An upward-looking camera checks each component on a vacuum nozzle under slanting light. This part gives it a dark field to see the component against.

Requirements, with the nozzle's axis as datum:
- Dark to at least 9 mm across, and no slanting light thrown back into the lens.
- It lies on a flat steel flange, 12 mm across, around a raised hub 4.8 mm in diameter and 0.1 mm high. It must cover no part of the hub.
- A notch in the flange's rim reaches in to 5.3 mm from the axis and must stay open.
- It goes on over a tube and collar up to 2.7 mm in diameter.
- The changer leaves 0.4 mm of height above the flange's face.
- It survives weekly wiping with isopropanol at 15 to 40 °C, and an operator can replace it by hand.
- 5,000 a year, plus spares.

A flat, glossy black face sends slanting light off to the far side instead of down into the lens. PET film does this at 0.2 mm thick, adhesive included, so it uses half the height allowed and stands 0.1 mm above the hub.

The 5.0 mm hole floats 0.1 mm round the hub, enough to drop on easily while still centring the ring. The outside is 10.2 mm. At full float its edge reaches 5.2 mm from the axis, 0.1 mm short of the notch, and the dark field is still 10 mm across.

The film carries a solvent-resistant acrylic adhesive over about 62 mm², so it needs no other fixing. It can be peeled off for replacement, but may leave adhesive to clean away. Its life under repeated wiping has to be tested.

An engraved die, with both cutting edges machined in one piece of steel, cuts hole and outline in one stroke and leaves the ring on its liner. That keeps the two edges concentric and the adhesive clean until use. Both diameters must hold ±0.05 mm: at worst the hole is then still 0.15 mm wider than the hub, and the outside at full float stops 0.05 mm short of the notch. A steel-rule die is too coarse: at its usual ±0.25 mm the hole could come out at 4.75 mm, too small for the hub.

The part in build123d (millimetres):

```python
"""Background ring."""

from build123d import *

RING_D = 10.2
RING_BORE, RING_T = 5.0, 0.2  # film and adhesive are drawn as one layer

with BuildPart() as ring:
    with BuildSketch():
        Circle(RING_D / 2)
        Circle(RING_BORE / 2, mode=Mode.SUBTRACT)
    extrude(amount=RING_T)

result = ring.part
```
